On the inside of a refrigerator door, a strip along the top edge and one along the bottom edge must join the warm outer skin to the cold inner panel and hold the magnetic gasket. Each door takes two, so 6,000 a year.

Measure inwards from the door's outer edge, and in depth from the plane of its back.

- Outer skin: 0.8 mm steel, its edge level with that plane. The door is 594 mm wide.
- Inner panel: steel, its edge 25 mm in, its face 1.5 mm deep.
- Gasket: its foot lies on the strip from 6 to 30 mm in. A barbed dart at 18 mm has a 2.6 mm neck and barbs 4.8 mm wide, which start 1.6 mm deep; its tip is 6 mm deep. It is pushed in by hand.
- At each corner an upright strip follows, and the gasket's groove must run on.

Opening the door with 60 N at the handle puts about 18 N on the gasket along one strip. Foam is poured behind and must stay out of the groove. One side is at 2 °C, the other at 30 °C; ethanol is used for wiping.

Steel from skin to panel would carry heat straight from the door's edge into the cold panel. A PVC profile keeps the two 24 mm apart. The section is the same all along, so it is extruded, with 1.5 mm walls throughout, and sawn to 45° at both ends so that the groove runs on round the corner.

The face reaches from 0.8 to 38 mm in. It supports the whole foot of the gasket and laps 13 mm over the inner panel, which hides the panel's cut edge. A leg 4 mm deep along the outer edge stands inside the steel skin and locates the strip.

The gasket's slot is 3 mm wide: the 2.6 mm neck fits, and the 4.8 mm barbs catch behind it by 0.9 mm a side. Behind the slot is a closed channel, 7 mm wide and 5 mm deep. It gives the barbs room to spread, leaves 0.5 mm beyond the dart's tip, and keeps the foam out along the strip. At the corners the sawn ends only butt, and foam can seep through the joint into the groove: the four strips must be laid together as a frame and each mitre taped over from behind before they go into the skin, since skin and panel then shut that side in.

CAD program (OpenSCAD, mm):

```openscad
// Door rail.

$fn = 96;

SIDE = 297;
T = 0.8;

DOOR_FRAME = [[T, 0], [T, -4], [2.3, -4], [2.3, -1.5], [13, -1.5], [13, -8], [23, -8], [23, -1.5], [38, -1.5], [38, 0],
              [19.5, 0], [19.5, -1.5], [21.5, -1.5], [21.5, -6.5], [14.5, -6.5], [14.5, -1.5], [16.5, -1.5], [16.5, 0]];
length = 2 * SIDE;

intersection() {
    rotate([90, 0, 90])
        linear_extrude(height = length, center = true)
            polygon(DOOR_FRAME);

    // 45 degree mitres at both ends
    linear_extrude(height = 40, center = true)
        polygon([[-length / 2 - 1, -1], [length / 2 + 1, -1], [0, length / 2]]);
}
```
